- Front corner upright of the cabinet under a 250 kg floor-standing tensile tester.
- Heights are from its lower end; its upper end is at 410 mm.
- A front rail and a side rail, each 38.1 mm wide, meet it at right angles from 0 to 38.1 mm and again from 365.6 to 410 mm. Their ends stop 19.05 mm from the post's axis.
- A toe on its front face, 0 to 38.1 mm high, carries a levelling foot 52 mm in front of the axis.
- Worst load: the machine rocks on two feet, so one foot pushes up with 1.23 kN.
- Indoor lab, in plain view.
- 300 a year.

The foot stands in front of the post, so the post bends as well as carrying weight: 1230 N x 52 mm = 64 N m. The rails end 19.05 mm from the axis, which calls for a 38.1 mm square section. As tube with a 2 mm wall it has a section modulus of about 3,200 mm³. The bending stress is 20 MPa and the direct load adds about 4 MPa, a tenth of what S235 bears.

Strength would allow a thinner wall, but 2 mm gives the weld seams enough metal to hold without burning through. S235 welds easily and takes powder coat with the rest of the frame.

The post is one 410 mm length with two square saw cuts and no holes. Everything that meets it is welded to a flat face, and a push-in plastic plug closes the open lower end.

CAD program (CadQuery, mm):

```python
"""Front post. z = 0 is the floor; the post's lower end is at z = 70."""

import cadquery as cq

TUBE = 38.1
TUBE_WALL = 2
TUBE_R = 3
CAB_BOTTOM = 70
CAB_TOP = 480


def box_section(w, h):
    return (
        cq.Sketch()
        .rect(w, h)
        .vertices()
        .fillet(TUBE_R)
        .reset()
        .face(
            cq.Sketch()
            .rect(w - 2 * TUBE_WALL, h - 2 * TUBE_WALL)
            .vertices()
            .fillet(TUBE_R - TUBE_WALL),
            mode="s",
        )
    )


result = (
    cq.Workplane("XY", origin=(0, 0, CAB_BOTTOM))
    .placeSketch(box_section(TUBE, TUBE))
    .extrude(CAB_TOP - CAB_BOTTOM)
)
```
